The plastic rear cover of a robot's base needs a hard point at its upper left, where it is locked to a steel panel inside. Design that hard point.

Coordinates are x forward from the wheel axle, y left from the middle, z up from the floor. The panel's rear face is at x = -302 and has an M5 thread at y = 92, z = 283. The cover's inner face is at x = -317.5 at that height and leans forward by 3° towards the top. It is flat from the doorway's edge at y = 116.5 out to y = 160. The screw is driven through the open doorway. When the door is shut, its inner face stands at x = -312.5, and nothing may touch it.

Someone may tug the cover rearwards with 100 N right at this point. Indoor use; 250 a year.

The piece has to step from a face at x = -302 to a leaning one 15 mm behind it and 27 to 60 mm to the side. Sintered PA12 gives that shape without a tool and bonds well to the cover.

The outer end is a block 22 mm high, from y = 119 to 152, cut to the cover's 3° lean with 0.1 mm left for adhesive. That is about 7 cm² of bond. A tongue 6 mm thick runs inwards along the panel to a 5.5 mm hole at y = 92. It takes an M5 x 12 screw, which reaches 6 mm past the panel's rear face. With a low button head, about 1.7 mm stays free behind the shut door.

The tongue is the weak place. The middle of the bond is 39 mm outside the screw's head. If the cover let that end turn, 100 N there would put 3,900 N mm on the tongue. The cover is cut away for the doorway right beside the bond, so it can't be counted on to hold that end square. On a 22 x 4 mm section that would be 66 MPa, and sintered PA12 stands about 45. The tongue is therefore 6 mm thick, which brings the stress down to 30 MPa. The piece has to be pull-tested all the same.

CAD program (CadQuery, mm):

```python
"""Left cleat."""

import math
import cadquery as cq

CLEAR = {2.2: 2.4, 3: 3.4, 4: 4.5, 5: 5.5, 6: 6.6, 8: 9}  # ISO 273 clearance holes
WALL = 3
BOND = 0.1
BASE_REAR = -333
BASE_LEAN = 3
HEM_Z = 44
DOOR_W = 230
CLEAT_Y = 92
CLEAT_Z = 283
CLEAT_H = 22
CLEAT_T = 6  # 4 would be too weak if the cover let the outer end turn
PANEL_X = -302


def tan(degrees):
    return math.tan(math.radians(degrees))


def cos(degrees):
    return math.cos(math.radians(degrees))


def sin(degrees):
    return math.sin(math.radians(degrees))


REAR_FACE = cq.Plane(
    origin=(BASE_REAR - HEM_Z * tan(BASE_LEAN), 0, 0),
    xDir=(0, -1, 0),
    normal=(-cos(BASE_LEAN), 0, sin(BASE_LEAN)),
)  # x to the right, y up, z outward


def make_left_cleat():
    """Bonded inside the rear cover, and screwed to the rear panel through the open door."""
    edge, face = DOOR_W / 2 + 4, PANEL_X - CLEAT_T
    plan = [
        (PANEL_X, CLEAT_Y - 10),
        (PANEL_X, edge + 7),
        (PANEL_X - 11, edge + 33),
        (BASE_REAR, edge + 33),
        (BASE_REAR, edge),
        (face - 3, edge),
        (face, edge - 7),
        (face, CLEAT_Y - 10),
    ]
    cover = cq.Workplane(REAR_FACE).workplane(offset=-WALL - BOND).rect(1000, 1000).extrude(50)
    screw = (
        cq.Workplane("YZ", origin=(PANEL_X, CLEAT_Y, CLEAT_Z))
        .circle(CLEAR[5] / 2)
        .extrude(-CLEAT_T)
    )
    return (
        cq.Workplane("XY", origin=(0, 0, CLEAT_Z))
        .polyline(plan)
        .close()
        .extrude(CLEAT_H / 2, both=True)
        .cut(cover)
        .cut(screw)
    )


result = make_left_cleat()
```
